Background: a quadcopter's front and rear arms are already tied near their tips on each side, but the two could still lean over together. This part ties the front arm near the body to the rear arm further out.

Requirements:
- Join two M4 screws 177.4 mm apart. They come down through 4.2 mm holes in the 8 mm thick arms, and this part lies flat against the arms' undersides.
- Screws are turned from above only.
- Carry 650 N along its length, in push and pull.
- Stay at least 3 mm above flat ground, which is 10 mm below the arms, fasteners included.
- Add little weight; 600 are needed a year.

A straight flat bar is the lightest link between two screws. I rout it from 4 mm woven carbon, warp along its length, 11.5 mm wide. Its I is 61 mm⁴, so at 60 GPa it buckles at π² × 60,000 × 61/177.4² = about 1,150 N, well over the push of 650 N. At 3 mm it would fail at about 490 N.

Each end has a 6.4 mm hole for an M4 press nut, so nobody has to hold a nut from below. The nut wants 6.4 mm from its centre to an edge, more than half the bar's width, so the ends swell to 13.5 mm. Pull is worst across that hole: 650/((13.5 - 6.4) × 4) = 23 MPa. The swell blends into the bar at 12 mm radius. Bar and nut flange take 6 mm of the 10 mm below the arm.

The part in OpenSCAD (millimetres):

```openscad
// Diagonal brace.

$fn = 96;

BRACE_T = 4;
NUT_HOLE = 6.4;  // M4, left square for the teeth to cut; the KFS2-M4 wants 6.4 from its centre to any edge
ARM_ANGLE = 55;
ARM_CROSS = 20.5;
LUG_V = 10.5;
FRONT_DIAGONAL_U = 84.5;
REAR_DIAGONAL_U = 162.5;
BRACE_W = 11.5;
BRACE_BLEND = 12;
BRACE_EYE = 13.5;  // under the arms, the ends swell round their nuts
eps = 0.01;

// The x and y of a place on an arm; fore is -1 at the rear, side is -1 on the right.
function from_arm(u, v = 0, fore = 1, side = 1) = [
    fore * (ARM_CROSS + u * cos(ARM_ANGLE) - v * sin(ARM_ANGLE)),
    side * (u * sin(ARM_ANGLE) + v * cos(ARM_ANGLE))
];

DIAGONAL_SCREWS = [from_arm(REAR_DIAGONAL_U, LUG_V, -1), from_arm(FRONT_DIAGONAL_U, LUG_V)];

// A brace's own frame: the origin at its rear screw, X toward its front one.
function brace_holes(screws) = [for (place = screws) [norm(place - screws[0]), 0]];

holes = brace_holes(DIAGONAL_SCREWS);
rear = holes[0];
front = holes[1];

module shape() {
    offset(r = -BRACE_BLEND) offset(delta = BRACE_BLEND) {
        translate([rear.x, -BRACE_W / 2])
            square([front.x - rear.x, BRACE_W]);
        for (place = holes)
            translate(place) circle(d = BRACE_EYE);
    }
}

difference() {
    linear_extrude(BRACE_T) shape();
    for (place = holes)
        translate([place.x, place.y, -eps])
            cylinder(d = NUT_HOLE, h = BRACE_T + 2 * eps);
}
```
